This is the base of a robot's instrument housing; 20 a year. It bears on two rails at y = ±115, 30 mm wide, and carries about 20 kg and 37 N m from an arm above. Datum: robot centre, x rearward.

M5 screws into the rails: x = −280, −10, 265. Everything else is M4 from above, with no access below. Side skins: x = −295, −85, 125, y = ±141, their feet reaching y = ±160. Posts: x = −191, 88, y = ±118. Front skin (face at x = −330): x = −315, y = ±85. Rear skin: x = 143, y = ±85.

Units: (−95.5,88) (−160.5,−88) (−228.25,90) (−275.75,−26) (−233,−41) (−271,−91) (9,80) (−33,−80) (72.5,−8) (47.5,−88) (68,83) (48,13) (117,83) (95,13) (121,−25) (103,−71).

Cooling air, 38 m³/h, enters from between the rails. The units leave gaps at x = −204 to −193 and −63 to −54.

With thirty M4 points and no reach from below, the plate itself has to hold the threads. That sets its thickness: 6 mm of 6061 gives an M4 thread one and a half diameters long, and is stiff enough to span the rails. It stays flat, so the outline and all holes are laser-cut in one go, then tapped.

It measures 633 × 320 mm, as wide as the side skins' feet, and runs from 8 mm ahead of the front skin to 30 mm past the last rail screws. The six rail holes are 6 mm, which gives the M5 screws some play to find their nuts.

Air comes in through two slots across the plate, 170 × 6 mm, one in each gap between the units. They end at y = ±85, inside the rails. Together they open about 2,020 mm², so 38 m³/h passes at roughly 5 m/s. Four notches, 28 mm long and 10 mm deep, interrupt the long edges.

The part in build123d (millimetres):

```python
"""Floor plate."""

import math
from collections import namedtuple
from functools import cache
from build123d import *

BAND_TOP = 320
DECK_T = 3
DECK_TOP = BAND_TOP + DECK_T
RAIL_H = 15
RAIL_Y = 115
FLOOR_Z, FLOOR_T, FLOOR_X, FLOOR_W = DECK_TOP + RAIL_H, 6, (-338, 295), 320
FLOOR_TOP = FLOOR_Z + FLOOR_T
FLOOR_NOTCHES = (-245, 29)
INLET, INLET_XS = (170, 6), (-199, -58.5)  # cooling air comes in between the rails
FLOOR_SCREWS = [(x, y) for x in (-280, -10, 265) for y in (-RAIL_Y, RAIL_Y)]
ROOF_Z = 556
NOSE_X = -330
TAIL_X = 257
TAIL_ANGLE = 25
SIDE_SCREWS = [(x, 141) for x in (-295, -85, 125)]
STAY_XS = (-191, 88)
STAY_FOOT = 126
NOSE_FOOT_SCREWS = [(NOSE_X + 15, y) for y in (-85, 85)]
TAIL_SCREW_YS = (-85, 85)
Unit = namedtuple("Unit", "size places sockets")
COMPUTER = Unit((130, 186, 58), [(-128, 0)], {"supply": (40, -40, 4), "base bus": (50, 0, 3), "arm bus": (50, -62, 3), "inertial": (50, 50, 3), "camera": (-50, -30, 4), "network": (-50, 9, 4)})
ROUTER = Unit((95, 126, 44), [(-252, 32)], {"supply": (20, -30, 3), "network": (40, -5, 4), **{f"aerial {k}": (-20, y, 3) for k, y in enumerate((-28, 28, -16))}})
LIDAR_BOX = Unit((76, 60, 26), [(-252, -66)], {"supply": (18, -4, 3), "network": (30, 12, 4), "lidar": (-10, -10, 6)})
ARM_SUPPLY = Unit((84, 170, 38), [(-12, 0)], {"in": (20, 40, 5), "out": (20, -50, 3)})
LOGIC_SUPPLY = Unit((50, 90, 30), [(60, -48)], {"in": (14, 10, 4), "computer": (-14, 0, 4), "router": (-14, 14, 3), "lidar": (-14, -26, 3), "switch": (-14, 28, 3), "fan": (14, 26, 2)})
FUSE_BLOCK = Unit((40, 80, 32), [(58, 48)], {"in": (10, -20, 6), "arm": (-10, 20, 5), "logic": (-10, -20, 4), "bus": (-10, 0, 3), "standby": (10, 20, 3)})
STANDBY_SUPPLY = Unit((44, 80, 30), [(106, 48)], {"in": (10, 20, 3), "out": (0, -20, 3)})
INERTIAL = Unit((36, 56, 18), [(112, -48)], {"usb": (0, 0, 3)})
EAR = 10
PITCH = {2: 0.4, 3: 0.5, 4: 0.7, 5: 0.8, 6: 1, 8: 1.25}
CLEAR = {2: 2.4, 3: 3.4, 4: 4.5, 5: 5.5, 6: 6.6, 8: 9}
DOWN = (Align.CENTER, Align.CENTER, Align.MAX)
CUT = Mode.SUBTRACT


def tan(degrees):
    return math.tan(math.radians(degrees))


def drilled(d, depth):
    Cylinder(d / 2, depth, align=DOWN, mode=CUT)


def tapped(m, depth, blind=True):
    drilled(m, depth)
    if blind:
        drilled(m - PITCH[m], depth + 2 * PITCH[m])


def ears(unit):
    """The two screw holes of a cased unit, about its middle."""
    return [(s * unit.size[0] / 4, s * (unit.size[1] - EAR) / 2) for s in (-1, 1)]


def unit_holes(*units):
    return [(x + dx, y + dy) for unit in units for x, y in unit.places for dx, dy in ears(unit)]


TAIL_FOOT_X = TAIL_X - (ROOF_Z - FLOOR_TOP) * tan(TAIL_ANGLE)
TAIL_FOOT_SCREWS = [(TAIL_FOOT_X - 15, y) for y in TAIL_SCREW_YS]
STAY_FOOT_Y = STAY_FOOT - 8
STAY_FEET = [(x, s * STAY_FOOT_Y) for x in STAY_XS for s in (-1, 1)]
SIDE_FEET = [(x, s * y) for s in (-1, 1) for x, y in SIDE_SCREWS]
HOUSED = (COMPUTER, ROUTER, LIDAR_BOX, ARM_SUPPLY, LOGIC_SUPPLY, FUSE_BLOCK, STANDBY_SUPPLY, INERTIAL)


@cache
def make_floor_plate():
    with BuildPart() as plate:
        with BuildSketch():
            with Locations((sum(FLOOR_X) / 2, 0)):
                RectangleRounded(FLOOR_X[1] - FLOOR_X[0], FLOOR_W, 4)
            with Locations([(x, s * FLOOR_W / 2) for x in FLOOR_NOTCHES for s in (-1, 1)]):
                RectangleRounded(28, 20, 3, mode=CUT)
            with Locations([(x, 0) for x in INLET_XS]):
                SlotOverall(*INLET, rotation=90, mode=CUT)
        extrude(amount=FLOOR_T)
        with Locations([(x, y, FLOOR_T) for x, y in FLOOR_SCREWS]):
            drilled(CLEAR[5] + 0.5, FLOOR_T)
        with Locations([(x, y, FLOOR_T) for x, y in SIDE_FEET + STAY_FEET + NOSE_FOOT_SCREWS + TAIL_FOOT_SCREWS + unit_holes(*HOUSED)]):
            tapped(4, FLOOR_T, blind=False)
    return plate.part


result = make_floor_plate()
```
